Needed: 600 treads a year for the driven wheels of a towing vehicle in a car plant.

- The wheel's axis is 75 mm above a dry, smooth floor.
- The tread sits on a steel rim, 134 mm in diameter and 40 mm wide, which can be blasted and primed.
- The rim has two grooves, 4 mm wide and 1.5 mm deep, that start 6 and 30 mm from one face. At mid-width it has six radial sockets, 8 mm in diameter and 3 mm deep, with drill points.
- Load: 375 N a wheel, up to 24 Nm of torque, 225 N sideways.
- The two wheels steer by turning about a point between them, so the treads scrub as they roll.
- It must grip the floor, leave no marks and stay put if the bond to the rim fails.

Rim and floor leave a layer 8 mm thick: (150 - 134) / 2. I mould it in TPU, which grips, resists scrubbing and does not mark as black rubber does. The primed hub stands in the mould as an insert, so bonding and shaping are one step.

The plastic fills the rim's grooves and sockets. Two ribs then hold the tread sideways and six pegs hold it round the rim. If the bond let go, 24 Nm at a radius of 67 mm would be 358 N. Over six pegs of 50 mm² each, that is 1.2 MPa of shear, which TPU carries.

The running face is slightly crowned: 150 mm in the middle and 149.4 mm near the edges. The load therefore sits near mid-width, and the tread scrubs less when the wheels steer. The last 2.5 mm on each side slope down to 145 mm, so that no sharp edge catches on floor joints or tears.

The part in build123d (millimetres):

```python
"""Tread."""

import math
from build123d import *

WHEEL_D = 150
WHEEL_W = 40
TREAD = 8
RIM_D = WHEEL_D - 2 * TREAD
RIM_GROOVE, RIM_GROOVES, RIM_SOCKET, RIM_SOCKETS = (RIM_D - 3, 4), (6, 30), (8, 3), range(30, 360, 60)  # they key the tread sideways and round the rim
UP, DOWN = (Align.CENTER, Align.CENTER, Align.MIN), (Align.CENTER, Align.CENTER, Align.MAX)


def outline(*corners):
    """A face in XY through corners (u, v) or (u, v, radius)."""
    face = Face(Wire.make_polygon([c[:2] for c in corners]))
    for u, v, radius in (c for c in corners if len(c) == 3):
        face = face.fillet_2d(radius, [min(face.vertices(), key=lambda p: math.hypot(p.X - u, p.Y - v))])
    return face


def half_section(outside, inside=None):
    """The face to revolve about z, from rising lists of (diameter, z)."""
    inside = inside or [(0, outside[0][1]), (0, outside[-1][1])]
    return Plane.XZ * outline(*((d / 2, z) for d, z in [*outside, *reversed(inside)]))


def rim_keys(mode):
    """Two grooves and a row of sockets in the rim, which the tread fills."""
    floor, width = RIM_GROOVE
    for z in RIM_GROOVES:
        revolve(half_section([(RIM_D, z), (RIM_D, z + width)], [(floor, z), (floor, z + width)]), Axis.Z, mode=mode)
    for angle in RIM_SOCKETS:
        with Locations(Rot(0, 0, angle) * Location((RIM_D / 2 - RIM_SOCKET[1], 0, WHEEL_W / 2), (0, 90, 0))):
            Cylinder(RIM_SOCKET[0] / 2, RIM_SOCKET[1] + 1, align=UP, mode=mode)
            Cone(0, RIM_SOCKET[0] / 2, 0.3 * RIM_SOCKET[0], align=DOWN, mode=mode)  # the drill's point


TREAD_OUTSIDE = [(WHEEL_D - 5, 0), (WHEEL_D - 0.6, 2.5), (WHEEL_D, WHEEL_W / 2), (WHEEL_D - 0.6, WHEEL_W - 2.5), (WHEEL_D - 5, WHEEL_W)]

with BuildPart() as tread:
    revolve(half_section(TREAD_OUTSIDE, [(RIM_D, 0), (RIM_D, WHEEL_W)]), Axis.Z)
    rim_keys(Mode.ADD)

result = tread.part
```
